- White outer skin of a robot's rear column, with an advertising screen in it. It comes off backward.
- Datum: robot axis, floor, rear at −y.
- Foot: Ø474 from a seam at 262 mm, running round to meet the front skin at y = 0. There a fin at x = ±228.5, height 274, can steady each end.
- Basin between the columns: the skin's upper edge meets it at height 290, then follows it up a 70 mm radius to y = −196. The fins hang from it, upright, 2 mm thick, and reach 12 mm behind y = 0.
- Inner lining: 264 wide, its edge at y = −196, top about 1,000 mm.
- Screws come through the lining, whose outer face is at y = −180: 4.2 mm tapping, x = ±113, heights 440, 645 and 835.
- Screen frame: 210 × 361, centred 759 high, front at y = −212.5.
- No screw may show on the white outside. Knocks and wiping.
- 2,000 a year; the mould opens straight.

The skin is one ABS moulding with a 3 mm wall, drawn backward, the way it also comes off.

Below, it follows the round base. The screen needs a flat, so from 532 to 566 mm a sloping ledge leads in to a face at y = −212. The screen's frame then stands 0.5 mm proud, in an opening with 0.5 mm of play all round.

Six bosses reach in to the lining at y = −180 and take the screws from the tray side, so none shows outside. At the foot, the band's two ends carry slotted forks that slide over the fins and hold the seam in line.

The part is about 740 mm tall, so it is fed from a sprue just under the ledge, which shortens the flow to either end. That leaves a mark on a visible face. It is cut, sanded flush and painted over.

The model, in FreeCAD:

```python
"""Short shell."""

import math
import FreeCAD as App
import Part
from FreeCAD import Vector

SIDES = (1, -1)
FAR = 700  # reach of a trimming cut
WALL = 3
DRAFT = 1
BOSS_D = 8.4
BOSS_PILOT = 3.3
DRUM_R = 250
BODY_R = 237
SEAM_Z = 262
WAIST_Z = 290
WAIST_FILLET = 70
FIN_T = 2
CATCH_X = 228.5
CATCH_L = 24
FORK_X, FORK_Z, FORK_T = 223, 274, 1.6
EDGE_Y = 196  # white shell meets black liner
LINER_Y = 177
LINER_W = 264
SHORT_TOP, SHORT_CORNER, SHORT_ROUND = 1000, 34, 11
FLAT_Y, LEDGE_Z0, LEDGE_Z1 = 212, 532, 566
PICTURE, PICTURE_Z, BEZEL_RIM = (194, 345), 759, 8  # active area of a 15.6 inch panel
BEZEL = (PICTURE[0] + 2 * BEZEL_RIM, PICTURE[1] + 2 * BEZEL_RIM)
SHELL_SCREW_X, SHELL_SCREW_Z = 113, (440, 645, 835)


def facing(y, x=0, z=0):
    """A plane square to y whose normal points outward, away from the robot's axis."""
    out = math.copysign(1, y)
    return App.Placement(Vector(x, y, z), App.Rotation(Vector(-out, 0, 0), Vector(0, 0, 1), Vector(0, out, 0), "ZXY"))


def rounded_rectangle(width, y0, y1, r, z=0):
    """A wire parallel to XY, centred on x = 0, from y0 up to y1."""
    x = width / 2
    up = Vector(0, 0, 1)
    return Part.Wire([
        Part.makeLine(Vector(r - x, y0, z), Vector(x - r, y0, z)),
        Part.makeCircle(r, Vector(x - r, y0 + r, z), up, 270, 360),
        Part.makeLine(Vector(x, y0 + r, z), Vector(x, y1 - r, z)),
        Part.makeCircle(r, Vector(x - r, y1 - r, z), up, 0, 90),
        Part.makeLine(Vector(x - r, y1, z), Vector(r - x, y1, z)),
        Part.makeCircle(r, Vector(r - x, y1 - r, z), up, 90, 180),
        Part.makeLine(Vector(-x, y1 - r, z), Vector(-x, y0 + r, z)),
        Part.makeCircle(r, Vector(r - x, y0 + r, z), up, 180, 270),
    ])


def post(d, height, draft=DRAFT):
    """A drafted boss, from its free end at z = 0 up to its root."""
    return Part.makeCone(d / 2, d / 2 + height * math.tan(math.radians(draft)), height)


def core_hole(d, depth):
    """A blind cored hole, from its mouth at z = 0 upward."""
    return Part.makeCone(d / 2, d / 2 - depth * math.tan(math.radians(DRAFT / 2)), depth)


def bay(offset, top=2 * FAR):
    """The U-shaped opening between the columns, straight through from side to side."""
    half, bottom = EDGE_Y - offset, WAIST_Z + offset
    opening = Part.makeBox(2 * FAR, 2 * half, top - bottom, Vector(-FAR, -half, bottom))
    corners = [e for e in opening.Edges if abs(e.CenterOfMass.x) < 1 and e.CenterOfMass.z < bottom + 1]
    return opening.makeFillet(WAIST_FILLET - offset, corners)


def short_form(inset):
    slope = (LEDGE_Z1 - LEDGE_Z0) / (BODY_R - FLAT_Y)
    drop = inset * math.hypot(1, slope)

    width = LINER_W + 8 - 2 * inset
    height = SHORT_TOP - LEDGE_Z0 + 100
    corner = SHORT_CORNER - inset
    depth = FLAT_Y - EDGE_Y + 10 - inset
    taper = depth * math.tan(math.radians(3))
    display = Part.makeLoft([
        rounded_rectangle(width, -height, 0, corner),
        rounded_rectangle(width - 2 * taper, taper - height, -taper, corner - taper, depth),
    ], True, True)
    display.Placement = facing(-EDGE_Y + 10, z=SHORT_TOP + 1 - inset)
    front = min(display.Faces, key=lambda f: f.CenterOfMass.y)
    display = display.makeFillet(SHORT_ROUND - inset, front.Edges)

    # the ledge under the display
    section = [
        (0, SEAM_Z),
        (0, LEDGE_Z1 + 25 * slope - drop),
        (25 - FLAT_Y, LEDGE_Z1 + 25 * slope - drop),
        (-BODY_R - 10, LEDGE_Z0 - 10 * slope - drop),
        (-BODY_R - 10, SEAM_Z),
        (0, SEAM_Z),
    ]
    outline = Part.makePolygon([Vector(-DRUM_R, y, z) for y, z in section])
    ledge = Part.Face(outline).extrude(Vector(2 * DRUM_R, 0, 0))

    form = display.fuse(ledge).removeSplitter()
    return form.common(Part.makeCylinder(BODY_R - inset, 2 * FAR)).removeSplitter()


def column_shell(form, end, behind):
    depth = math.sqrt((BODY_R - WALL) ** 2 - SHELL_SCREW_X ** 2) - LINER_Y - WALL
    seats = [facing(end * (LINER_Y + WALL), side * SHELL_SCREW_X, z) for side in SIDES for z in SHELL_SCREW_Z]
    solids, cuts = [], []
    for seat in seats:
        boss = post(BOSS_D, depth + 6)
        boss.Placement = seat
        solids.append(boss)
        hole = core_hole(BOSS_PILOT, depth - 1)
        hole.Placement = seat
        cuts.append(hole)

    # each end of the waist band has a fork, which slides over a fin of the basin
    length = BODY_R / 3
    growth = length * math.tan(math.radians(0.6))
    for side in SIDES:
        x = side * (FORK_X + BODY_R) / 2
        wires = []
        for y, grow in ((0, 0), (end * length, growth)):
            w = (BODY_R - FORK_X) / 2 + grow
            t = FORK_T / 2 + grow
            wires.append(Part.makePolygon([
                Vector(x - w, y, FORK_Z - t),
                Vector(x + w, y, FORK_Z - t),
                Vector(x + w, y, FORK_Z + t),
                Vector(x - w, y, FORK_Z + t),
                Vector(x - w, y, FORK_Z - t),
            ]))
        solids.append(Part.makeLoft(wires, True, True))

        x = side * CATCH_X
        reach = CATCH_L / 2 + 1
        wide = (FIN_T + 2) / 2
        narrow = wide - reach / math.tan(math.radians(87))
        z = FORK_Z - FORK_T - 1
        catch = Part.makePolygon([
            Vector(x - wide, 0, z),
            Vector(x + wide, 0, z),
            Vector(x + narrow, end * reach, z),
            Vector(x - narrow, end * reach, z),
            Vector(x - wide, 0, z),
        ])
        cuts.append(Part.Face(catch).extrude(Vector(0, 0, 2 * (FORK_T + 1))))

    bosses = solids[0].multiFuse(solids[1:]).cut(cuts)
    bosses = bosses.common(Part.makeCylinder(BODY_R - WALL / 2, 2 * FAR))

    shell = form(0).cut(form(WALL)).cut(behind)
    return shell.fuse(bosses).removeSplitter()


shell = column_shell(short_form, -1, bay(0))
window = Part.Face(rounded_rectangle(BEZEL[0] + 1, -(BEZEL[1] + 1) / 2, (BEZEL[1] + 1) / 2, 4.5)).extrude(Vector(0, 0, -8))
window.Placement = facing(-FLAT_Y, z=PICTURE_Z)

result = shell.cut(window).removeSplitter()
Part.show(result)
```
